To couple a roll container, a worker turns a hand screw and this part swings up behind the container's end rail.

Datum: its pivot pin; y back, z up, closed position.

- Pivot: 8 mm grooved pin, to be held in this part, in a slot 15.5 mm wide whose roof is at z 12.
- An M10 screw presses down at y −20, z 0, with up to 2.5 kN. With the screw backed off, the part must fall open by itself, 26°, and clear the rail.
- Rail: front face at y 44, underside at z 8, 20 to 50 mm wide.
- A 9 mm thick thrust pad on an M8 spindle bears on the rail's rear face at z 26 and must adjust to its width.
- Towing adds 500 N at the pad.
- Knocks, dust, dry floors. 50 a year.

It is a flat lever with an upturned end, so a laser-cut outline in 15 mm S355 plate gives the whole form. At 15 mm it has 0.25 mm each side in the slot, but rolled plate of that size can be up to 1 mm thicker and would jam, so its faces are milled to 15 mm at most. Pin hole and spindle thread are finished afterwards, then it is zinc plated.

The tail runs to y −27, past the screw's point. The arm passes 4 mm under the rail to a post at y 106. A 50 mm rail ends at 94, so the 9 mm pad still fits. The M8 thread through the post sets the spindle to narrower rails.

2.5 kN on a 20 mm lever gives 1.9 kN at the pad, 26 mm up; towing makes it 2.4. The 14 mm high arm then sees about 155 MPa in bending and tension, under half the yield stress.

Most of the weight lies behind the pin, so the hook drops open without a spring.

The model, in OpenSCAD:

```openscad
// Hook.

$fn = 96;

HOOK_PIVOT_Y = 142;
HOOK_PIVOT_Z = 168;
HOOK_PIN = 8;
HOOK_W = 15;
HOOK_R = 10;
HOOK_TAIL = 27;
HOOK_AT = 248;
HOOK_T = 16;
HOOK_H = 32;
HOOK_GAP = 4;
CLAMP_Z = 194;
CAGE_BASE_Z = 176;
ROUND = 4;
CLAMP_HOLE_R = 4;
eps = 0.01;

post = HOOK_AT - HOOK_PIVOT_Y;
back = HOOK_AT + HOOK_T - HOOK_PIVOT_Y;
arm = CAGE_BASE_Z - HOOK_GAP - HOOK_PIVOT_Z;
top = CAGE_BASE_Z + HOOK_H - HOOK_PIVOT_Z;

// The arm and its post, with every corner rounded.
module arm_and_post() {
    offset(r = ROUND) offset(delta = -ROUND)
        offset(r = -ROUND) offset(delta = ROUND)
            polygon([
                [0, -HOOK_R], [back, -HOOK_R], [back, top],
                [post, top], [post, arm], [0, arm]
            ]);
}

module side() {
    difference() {
        union() {
            arm_and_post();
            // The square-ended tail runs on under the pivot into the arm.
            translate([-HOOK_TAIL, -HOOK_R])
                square([HOOK_TAIL + HOOK_R, HOOK_R]);
            circle(r = HOOK_R - 1);
        }
        circle(d = HOOK_PIN);
    }
}

difference() {
    rotate([90, 0, 90])
        linear_extrude(height = HOOK_W, center = true)
            side();
    translate([0, back + eps, CLAMP_Z - HOOK_PIVOT_Z])
        rotate([90, 0, 0])
            cylinder(r = CLAMP_HOLE_R, h = HOOK_T + 2 * eps);
}
```
